We need a mount for a 52 mm loudspeaker inside a robot's shell. The speaker faces outward and 20 degrees up. It is screwed on from behind together with its closed box, by four M3 screws in a 42 mm square, and needs a 48 mm opening in front of its cone. Together they weigh about 0.14 kg. In front, a foam ring, 84 mm outside and 72 inside, must seal the mount to a sound duct, and no air may leak from the cone's back to its front.

The mount is held by a level steel tray, whose top is 40.5 mm above the speaker's middle and whose edge is 30 mm behind it. Two M3 screws from above enter the tray 40.4 and 56.4 mm behind that middle, in line. Make 4,000 a year.

This is a baffle as much as a bracket, so its face must be whole and flat. I cut a disc 84 mm across from 1.5 mm mild steel, which backs the foam ring over its full width. The only openings are the 48 mm cut-out and four 4.2 mm holes, and press-in nuts fill those. The nuts sit on the front face, inside the ring's 72 mm bore, so the screws can come from behind through box and speaker.

At the top of the disc a foot 26 mm wide bends back by 70 degrees, which gives the 20 degree tilt, and lies on top of the tray. The weight bears on the tray's edge, and the two screws behind it keep the foot from lifting. The foot runs 6 mm past the second screw. Where foot and disc meet, R3 fillets avoid a sharp notch.

CAD program (CadQuery, mm):

```python
"""Speaker bracket. A baffle: the box shuts in the back of the cone, and a foam ring seals its front to the duct behind the grille.

The origin is the speaker's middle, taken on the disc's front face. z runs out along the speaker's axis and y up the disc, so the level tray lies tilted by 20 degrees here.
"""

import math
import cadquery as cq

M3_CLEAR = 3.4
SHEET = 1.5
CLINCH_NUTS = {2.5: (4.2, 6.3, 1.5), 3: (4.2, 6.3, 1.5), 4: (5.4, 7.9, 2)}
M3_CLINCH = CLINCH_NUTS[3][0]
LONG_TRAY, SHORT_TRAY = (-120, 125), (-88, 98)  # outer faces of the lips
TRAYS = [(209, LONG_TRAY), (387, SHORT_TRAY), (461, SHORT_TRAY), (540, LONG_TRAY)]  # top face
SPEAKER_SITE = (97.5, -117, 168.5)
SPEAKER_LIFT = 20
SPEAKER_RING = (84, 72, 4)
SPEAKER_FOOT_W = 26
SPEAKER_SCREWS = (23, 39)
SPEAKER = (52, 48, 42, 40, 32)


def sin(degrees):
    return math.sin(math.radians(degrees))


def cos(degrees):
    return math.cos(math.radians(degrees))


SPEAKER_WEB = (TRAYS[0][0] - SHEET - SPEAKER_SITE[2] + 2 * SHEET * sin(SPEAKER_LIFT)) / cos(SPEAKER_LIFT)  # from a speaker up to its bracket's bend
SPEAKER_FOOT = cq.Plane(
    origin=(0, SPEAKER_WEB, -2 * SHEET),
    xDir=(1, 0, 0),
    normal=(0, cos(SPEAKER_LIFT), sin(SPEAKER_LIFT)),
)  # on the axis of that bend, with y along the foot and z up
SPEAKER_FOOT_SEATS = [(0, reach) for reach in SPEAKER_SCREWS]

_, cut_out, pitch, *_ = SPEAKER
foot_length = SPEAKER_SCREWS[-1] + 6

# The disc and its neck, with the corners between them rounded
corner_y = math.sqrt((SPEAKER_RING[0] / 2) ** 2 - (SPEAKER_FOOT_W / 2) ** 2)
web = (
    cq.Workplane("XY")
    .circle(SPEAKER_RING[0] / 2)
    .extrude(-SHEET)
    .union(
        cq.Workplane("XY")
        .moveTo(0, SPEAKER_WEB / 2)
        .rect(SPEAKER_FOOT_W, SPEAKER_WEB)
        .extrude(-SHEET)
    )
    .edges("|Z")
    .edges(
        cq.selectors.BoxSelector(
            (-SPEAKER_FOOT_W / 2 - 1, corner_y - 1, -SHEET),
            (SPEAKER_FOOT_W / 2 + 1, corner_y + 1, 0),
        )
    )
    .fillet(3)
)
web = web.cut(
    cq.Workplane("XY")
    .circle(cut_out / 2)
    .rarray(pitch, pitch, 2, 2)
    .circle(M3_CLINCH / 2)
    .extrude(-SHEET)
)

# The foot, bent up from the neck's edge on a radius of one thickness
bend = (
    cq.Workplane("XZ", origin=(0, SPEAKER_WEB, 0))
    .moveTo(0, -SHEET / 2)
    .rect(SPEAKER_FOOT_W, SHEET)
    .revolve(90 - SPEAKER_LIFT, (0, -2 * SHEET), (-1, -2 * SHEET))
)
foot = (
    cq.Workplane(SPEAKER_FOOT)
    .workplane(offset=SHEET)
    .moveTo(0, foot_length / 2)
    .rect(SPEAKER_FOOT_W, foot_length)
    .pushPoints(SPEAKER_FOOT_SEATS)
    .circle(M3_CLEAR / 2)
    .extrude(SHEET)
)

result = web.union(bend).union(foot)
```
